Two electrical controllers hang side by side in the stand of a parts feeder. They need a level rail that runs from the stand's rear rail toward the front.

Distances run forward from the rear rail's inner face, heights from the rail's middle.

- The rear rail has level slots with 8.2 mm mouths, 20 mm above and below the middle.
- A stub rail, 40 mm wide, butts against the left side, centred at 300 mm. It needs slots at the same two heights.
- The controllers lie flat on the right side. Each has two M5 threads, 9.5 mm deep, 20 mm above and below the middle, at 93 mm and at 227.5 mm.
- The controllers arrive shut and tested, so they can be screwed on only from behind.
- Each weighs an estimated 2 kg.
- 100 a year, for indoor use.

Both rails and both controllers meet this one 20 mm above or below its middle. Slotted 80 × 40 profile, set on edge, has its slots exactly there. I saw it from 6063-T6 to 320 mm, so that it covers the full width of the stub rail, and anodise it.

Two 20 mm bores in the right side, 20 mm from the rear end, take the connectors to the rear rail. The stub rail brings its own, so the front end needs none.

The controllers' four screws come from the left, down through the slots. A 10 mm counterbore goes 13 mm deep. The slot's floor lies at 12.25 mm, so the head gets a flat seat in solid metal and doesn't pull on the slot's lips. That leaves 27 mm under the head, and an M5 × 35 screw reaches 8 mm into the controller's 9.5 mm thread. The heads lie wholly below the surface.

The model, in CadQuery:

```python
"""Cross rail."""

import cadquery as cq

CLEAR = {3: 3.4, 4: 4.5, 5: 5.5, 6: 6.6, 8: 9, 10: 11, 12: 13}
COUNTERBORE = {5: 10, 6: 11, 8: 15, 10: 18}
MOUTH, LIP, WIDE, KNEE, FLOOR, CORE = 8.2, 4.5, 20, 8, 12.25, 6.8  # slot I8
GRID = 40
STAND_D = 360
LEG_Y = STAND_D / 2 - GRID / 2
CROSS_RAIL_L = STAND_D - GRID
CONNECTOR_D, CONNECTOR_DEEP, CONNECTOR_IN = 20, 16, 20
CONTROLLER_Y = (-87.5, 47)
RAIL_GRIP = 27

CONNECTORS = [(CONNECTOR_IN, s * GRID / 2) for s in (1, -1)]
SINK_SEATS = [(LEG_Y - GRID / 2 - y, s * GRID / 2) for y in CONTROLLER_Y for s in (-1, 1)]


def on_mouth(edge):
    """Whether a lengthwise edge is a corner of a slot's mouth."""
    c = edge.Center()
    y, z = abs(c.y) - GRID / 2, abs(c.z) - GRID
    return max(y, z) > -0.01 and min(y, z) < -GRID / 4


def slotted(length):
    """A slotted aluminium profile, two grids wide, along x."""
    half = [
        (GRID / 2, MOUTH / 2),
        (GRID / 2 - LIP, MOUTH / 2),
        (GRID / 2 - LIP, WIDE / 2),
        (GRID / 2 - KNEE, WIDE / 2),
        (GRID / 2 - FLOOR, WIDE / 2 - FLOOR + KNEE),
    ]
    slot = (
        cq.Workplane("YZ")
        .polyline([(y, -z) for y, z in half] + half[::-1])
        .close()
        .extrude(length)
    )

    web = WIDE / 2 - 0.075 * GRID
    quarter = [(GRID / 2 - 0.35 * GRID, FLOOR), (GRID / 2 - 0.225 * GRID, web), (GRID / 2 - LIP, web)]
    upper = quarter + [(y, -z) for y, z in quarter[::-1]]
    chamber = (
        cq.Workplane("YZ")
        .polyline(upper + [(-y, -z) for y, z in upper])
        .close()
        .extrude(length)
    )
    cores = cq.Workplane("YZ").rarray(GRID, GRID, 1, 2).circle(CORE / 2).extrude(length)

    profile = cq.Workplane("YZ").rect(GRID, 2 * GRID).extrude(length).edges("|X").fillet(GRID / 10)
    for z, turns in ((GRID / 2, (0, 90, 180)), (-GRID / 2, (0, 180, 270))):
        for turn in turns:
            profile = profile.cut(slot.rotate((0, 0, 0), (1, 0, 0), turn).translate((0, 0, z)))
    profile = profile.edges("|X").filter(on_mouth).fillet(GRID / 50)
    return profile.cut(cores).cut(chamber)


rail = (
    slotted(CROSS_RAIL_L)
    .copyWorkplane(cq.Workplane("XZ", origin=(0, GRID / 2, 0)))
    .pushPoints(CONNECTORS)
    .circle(CONNECTOR_D / 2)
    .cutBlind(CONNECTOR_DEEP)
    .copyWorkplane(cq.Workplane("XZ", origin=(0, -GRID / 2, 0)))
    .pushPoints(SINK_SEATS)
    .cboreHole(CLEAR[5], COUNTERBORE[5], GRID - RAIL_GRIP)
)

result = rail
```
